- Carries up to 16.7 A from a solar plug's 4 mm round pin to a copper lead of 2.5 or 4 mm².
- It sits in a plastic socket and goes in from the rear. Distances run forward from the rear face of its seat.
- Seat: 6.8 mm bore, 0 to 6 mm. It must hold the contact while a plug is pulled off.
- Ahead of the seat: a bore that narrows from 6.5 to 5.7 mm and ends at a lip 45.7 mm forward. The plug's pin enters through the lip.
- Behind the seat: a nut closes the socket and takes the push of the plug. The lead's end of the contact passes through its 4.9 mm hole.
- Grip on the pin: about 15 N, kept over repeated plugging.
- Sealed from rain once plugged, -20 to 50 °C.
- 300,000 a year.

The piece is long, round and needed by the hundred thousand, so I head it from brass wire instead of turning it to chips. A saw then slits it, and silver plating keeps the joint's resistance low.

The front bore is 3.9 mm for a 4 mm pin, so the pin must spread it. The bore is 10 mm deep but the 2 mm slit runs 20 mm, which gives two long prongs that flex gently. The 5.4 mm body leaves them room to open inside the 5.7 mm end of the socket's bore. At the bored, slit section about 8 mm² of brass remains: 2.1 A/mm² at 16.7 A.

The body ends 45.2 mm forward, half a millimetre short of the lip. A knurled collar, 7.0 mm across, presses into the 6.8 mm seat, with a small lead at its front. Behind it a barrel of 4.6 mm passes the nut, and its 3.2 mm bore, 7 mm deep, takes the lead for soldering.

CAD program (OpenSCAD, mm):

```openscad
// Minus contact.

$fn = 96;

PV_BODY_L = 11.2;
PV_TAIL_L = 16;
PV_BARREL_L = 22.5;
PV_LIP_L = 4;
// contacts and their press seat
PIN_SEAT_D = 6.8;
PIN_SEAT_L = 6;
PIN_BODY_D = 5.4;
// a contact's wire barrel
BARREL_D = 4.6;
BARREL_BORE = 3.2;
BARREL_L = 7;
// the slit bore grips a plug's pin with about 15 N
PIN_LEAD = [0.2, 0.4];
SLIT = [2, 20];
GRIP_D = 3.9;
PIN_PRESS = 0.2;  // interference of a contact's knurled collar
MINUS_CONTACT = [PV_TAIL_L + PV_BODY_L + PV_BARREL_L - PV_LIP_L - 0.5, 10];  // body length, bore depth
eps = 0.01;

PIN_COLLAR_R = (PIN_SEAT_D + PIN_PRESS) / 2;
// the section of a round piece, as [radius, z]
CONTACT_BACK = [
    [0, 0],
    [BARREL_BORE / 2, 0],
    [BARREL_BORE / 2, -BARREL_L],
    [BARREL_D / 2, -BARREL_L],
    [BARREL_D / 2, 0],
    [PIN_COLLAR_R, 0],
    [PIN_COLLAR_R, PIN_SEAT_L - PIN_LEAD[1]],
    [PIN_COLLAR_R - PIN_LEAD[0], PIN_SEAT_L],
    [PIN_BODY_D / 2, PIN_SEAT_L]
];

// A contact from the back of its knurled collar at z = 0: wire barrel, collar, body, and a slit bore.
module contact(body_l, bore_l) {
    difference() {
        rotate_extrude()
            polygon(concat(CONTACT_BACK, [[PIN_BODY_D / 2, body_l], [0, body_l]]));
        translate([0, 0, body_l - bore_l])
            cylinder(d = GRIP_D, h = bore_l + eps);
        translate([-PIN_SEAT_D / 2, -SLIT[0] / 2, body_l - SLIT[1]])
            cube([PIN_SEAT_D, SLIT[0], SLIT[1] + eps]);
    }
}

contact(MINUS_CONTACT[0], MINUS_CONTACT[1]);
```
